- Clear cover over the spinning light of a toy fly; it forms the top of the abdomen and comes off only with a tool.
- Datum: x toward the tail, y across from the centre plane, z up from the floor.
- It stands on a deck 1.2 mm thick, top at z 29.7. In front is a bulkhead with its foot at x 59, leaning 5° toward the head.
- Its outside continues a body centred at x 78: half length 30.5 and half width 35 at z 12, crown at z 46.5.
- Deck openings: two slots, x 72.9 to 81.7, y 28.7 to 30.5 on each side; two 2.5 mm holes at x 95.5, y ±18.5. ST2.2 screws come up through the holes, 5.6 mm past the deck.
- The light turns about x 77: 28 mm across, screw head up to z 43.8.
- A child may lean on the crown with 70 N.
- 200,000 a year.

The cover must be clear, carry tapping screws and lock without loose catches. Clear ABS takes the screws without cracking, and moulding with polished tool faces gives the view.

The wall is 0.9 mm, which leaves 1.8 mm over the light's screw head. A rib 1.4 mm deep stiffens the open front arch.

Two rigid lugs, 1.4 mm thick, drop through the deck's slots. Each has a notch that grips 1.9 mm of deck when the dome slides forward, so 2.4 mm of travel frees it. The notches need slides in the mould. Above the deck each lug runs on as a root 1.5 to 1.6 mm thick. The mould's core reaches up to 3.5 mm between root and wall, so that the wall stays about 0.9 mm thick until they meet. A root solid out to the dome's outside would be up to 4 mm thick, and would sink or form voids in the clear moulding. Where root and wall join, the plastic is still about 2 mm thick, and a slight sink may show there.

At the rear, two 4.6 mm bosses take the screws, which also stop the dome from sliding back. Their pilots are 7 mm deep, 1.4 mm beyond the screw's tip, with a lead-in at the mouth. Deflection under 70 N has to be tested on first mouldings.

The model, in CadQuery:

```python
"""Dome."""

import math
import cadquery as cq

SEAM = 12  # where shell and base meet
WALL = 1.2
DRAFT = 1.5
ABDOMEN = (78, 0, 30.5, 35, 34.5, 3)
DECK = 29.7  # floor of the room under the dome
BAND_X, BAND_LEAN = 59, 5  # foot of the bulkhead that the dome stands against, and its lean toward the head
SCREWS = ((95.5, -18.5), (95.5, 18.5))
PILOT_D = 1.7
BOSS_D = 4.6
PLAY = 0.2  # of running fits in mouldings
DOME_WALL = 0.9
DOME_RIB = (1.1, 1.4)  # inside the front arch: width at the foot, growing upward as the front edge leans away, and depth
LUG_X = (71, 79)
LUG_Y = (28.9, 30.3)
LUG_DEPTH = 4
LUG_GRIP = 2
DOME_PILOT_L = 7
LEAD_IN = 0.3


def post(z0, z1, d, draft=0.6):
    """An upright round at each screw from z0, where it is d across, widening with draft toward z1."""
    end = d / 2 + abs(z1 - z0) * math.tan(math.radians(draft))
    cone = cq.Solid.makeCone(d / 2, end, abs(z1 - z0), cq.Vector(0, 0, z0), cq.Vector(0, 0, z1 - z0))
    return cq.Workplane("XY").pushPoints(SCREWS).eachpoint(lambda loc: cone.moved(loc))


def rib(length, width, z, rise, grow):
    """A drafted block at the place of the lug, from z over rise, growing by grow on each side."""
    return (
        cq.Workplane("XY", origin=(sum(LUG_X) / 2, sum(LUG_Y) / 2, z))
        .rect(length, width)
        .workplane(offset=rise)
        .rect(length + 2 * grow, width + 2 * grow)
        .loft(ruled=True)
    )


def oval(x, y, z, a, b, count=16):
    """A smooth closed level oval about (x, y, z); it starts just off its -x end."""
    turns = [3 + 2 * math.pi * k / count for k in range(count)]
    points = [cq.Vector(x + a * math.cos(t), y + b * math.sin(t), z) for t in turns]
    edge = cq.Edge.makeSpline(points, periodic=True, parameters=list(range(count + 1)))
    return cq.Wire.assembleEdges([edge])


def lobe(size, inset=0.0):
    """One swelling of the body, lofted through level ovals that shrink with draft from the seam to the crown."""
    x, y, a, b, h, n = size
    a, b, h = a - inset, b - inset, h - inset
    slope = math.tan(math.radians(DRAFT)) * h / min(a, b)
    levels = []
    for t in map(math.radians, range(0, 90, 8)):
        reach = (math.cos(t) ** n + math.sin(t) ** n) ** (-1 / n)
        up = reach * math.sin(t)
        full = reach * math.cos(t) * (1 - slope * up)
        levels.append(oval(x, y, SEAM + h * up, a * full, b * full))
    return cq.Workplane(obj=cq.Solid.makeLoft(levels))


# The corner above the deck and behind the band, where the dome takes over from the shell
bay = (
    cq.Workplane("XZ")
    .polyline([
        (BAND_X, DECK),
        (130, DECK),
        (130, DECK + 40),
        (BAND_X - 40 * math.tan(math.radians(BAND_LEAN)), DECK + 40),
    ])
    .close()
    .extrude(50, both=True)
)

(x0, x1), (y0, y1), under_deck = LUG_X, LUG_Y, DECK - WALL - PLAY / 2
notch = (
    cq.Workplane("XZ", origin=(0, y1, 0))
    .polyline([
        (x0, DECK),
        (x0, under_deck - LEAD_IN),
        (x0 + 0.5, under_deck),
        (x0 + LUG_GRIP, under_deck),
        (x0 + LUG_GRIP, DECK),
    ])
    .close()
    .extrude(y1 - y0)
)
lug = rib(x1 - x0, y1 - y0, DECK, -LUG_DEPTH, -0.05).cut(notch)

arch = (
    cq.Workplane("XZ")
    .polyline([
        (BAND_X - 5, DECK + 1),
        (BAND_X + DOME_RIB[0], DECK + 1),
        (BAND_X + DOME_RIB[0] + 0.2, DECK + 18),
        (BAND_X - 5, DECK + 18),
    ])
    .close()
    .extrude(40, both=True)
    .cut(lobe(ABDOMEN, DOME_WALL + DOME_RIB[1]))
)

# the root of each lug, cored from below between it and the wall
root = rib(x1 - x0 + 0.1, y1 - y0 + 0.1, DECK - 1, 14, 14 * math.tan(math.radians(0.7)))

room = (
    lobe(ABDOMEN, DOME_WALL)
    .cut(arch)
    .cut(root)
    .cut(root.mirror("XZ"))
    .cut(post(DECK - 1, 46, BOSS_D))
)

result = (
    lobe(ABDOMEN)
    .intersect(bay)
    .cut(room)
    .union(lug)
    .union(lug.mirror("XZ"))
    .cut(post(DECK + DOME_PILOT_L, DECK, PILOT_D - 0.08, 0.55))
    .cut(post(DECK + 0.4, DECK, PILOT_D, 45))  # lead-in at the mouth of each pilot hole
)
```
